- Guides two sliding strips above a finger's first bone, in a joint-measuring linkage.
- Datum: x along the bone toward the wrist, y across, z = 0 under the lower strip.
- Both strips are 2 wide and 3 high, centred on y = 0, their axes at z = 1.56 and 7.56. The lower comes in from the front, the upper from behind.
- Each has a closed groove in its -y side, 0.6 deep and 1.5 wide, for limiting its travel.
- They are laid in from +y. A separate 1 mm cheek, 8 long, then closes that side at y = 1.05, with an M1.6 screw at x = 0, z = 4.56.
- A saddle below, top at z = -1, brings M1.6 screws up at x = ±1.9, y = -4.2. Its rib backs the line of the strips from x = -7 to 13.
- The finger loads it with 20 N at x = 0.
- Only 10.5 mm to either side before the next finger's space.
- Runs without grease. 50 a year.

Strips loaded far from their guide tilt and jam in a short one, yet a long block would be bulky on the finger. The block is 8 mm long and stands beside the strips. Three prongs, 2.1 mm wide, run under, between and over them for 20 mm.

The channels are 2.1 by 3.12 mm, so 0.12 mm of height play lets a strip tilt by 0.34° when it fills the guide. PTFE-filled acetal needs no grease.

Both channels are open toward +y and are milled from one zero, which keeps the strips parallel. Behind each, a blind 1.2 mm hole takes a short dowel that reaches into the strip's groove; the strip itself shuts it in.

The block's foot goes out to y = -9, with 4 mm of depth for the saddle's two threads. Above the foot the wall ends at y = -3.3, to save bulk. The slim prongs need a test under the full load.

The model, in OpenSCAD:

```openscad
// Twin guide. A small block beside the strips. Its three prongs lie under, between and over them, and are as wide as the channels.

$fn = 96;
EPS = 0.01;

POCKET_R = 1;
M16 = 1.6;
TRACK_W = 2.1;
TRACK_H = 3.12;
TWIN = 6;
FLOOR_T = 1;
ROOF_T = 1.5;

// the block's length and sides; reach: the ends of its bearing
TWIN_LENGTH = 8;
TWIN_SPAN = [-9, TRACK_W / 2];
TWIN_REACH = [-7, 13];
TWIN_SCREWS = [[1.9, -4.2], [-1.9, -4.2]];

// the twin guide's wall from the strips' middle, and the top of the block beside it
TWIN_H = TWIN + TRACK_H + ROOF_T;
TWIN_WALL = 3.3;
TWIN_FOOT = 3;

TRACKS = [TRACK_H / 2, TRACK_H / 2 + TWIN];
CHEEK_SCREW = (TRACKS[0] + TRACKS[1]) / 2;
DOWEL_D = 1.2;
STRIP_DOWEL = 0.5;
STRIP_DOWEL_L = 2;


// The side view, over the prongs.
module twin_outline() {
    front = TWIN_REACH[0];
    back = TWIN_REACH[1];
    hull() {
        translate([front, -FLOOR_T])
            square([back - front, FLOOR_T]);
        for (x = [front + POCKET_R, back - POCKET_R])
            translate([x, TWIN_H - POCKET_R])
                circle(r = POCKET_R);
    }
}

// The strips' channels, open at +y; over: how far they run past their -y side.
module channels(over = 0) {
    for (z = TRACKS)
        translate([-2 * TWIN_LENGTH, -TRACK_W / 2 - over, z - TRACK_H / 2])
            cube([4 * TWIN_LENGTH, TRACK_W + over + EPS, TRACK_H]);
}

module block() {
    near = TWIN_SPAN[0];
    far = TWIN_SPAN[1];
    difference() {
        rotate([90, 0, 90])
            linear_extrude(height = TWIN_LENGTH, center = true)
                polygon([
                    [near, -FLOOR_T], [far, -FLOOR_T], [far, TWIN_H],
                    [-TWIN_WALL, TWIN_H], [-TWIN_WALL, TWIN_FOOT], [near, TWIN_FOOT]
                ]);
        channels();
    }
}

module prongs() {
    difference() {
        rotate([90, 0, 0])
            linear_extrude(height = TRACK_W, center = true)
                twin_outline();
        channels(over = EPS);
    }
}

difference() {
    union() {
        block();
        prongs();
    }

    // strip dowels
    for (z = TRACKS)
        translate([0, 0, z])
            rotate([90, 0, 0])
                cylinder(d = DOWEL_D, h = STRIP_DOWEL + STRIP_DOWEL_L);

    // screws through the foot
    for (p = TWIN_SCREWS)
        translate([p[0], p[1], -FLOOR_T - EPS])
            cylinder(d = M16, h = FLOOR_T + TWIN_FOOT + 2 * EPS);

    // cheek screw, through the wall and the middle prong
    translate([0, TWIN_SPAN[1] + EPS, CHEEK_SCREW])
        rotate([90, 0, 0])
            cylinder(d = M16, h = TWIN_SPAN[1] + TWIN_WALL + 2 * EPS);
}
```
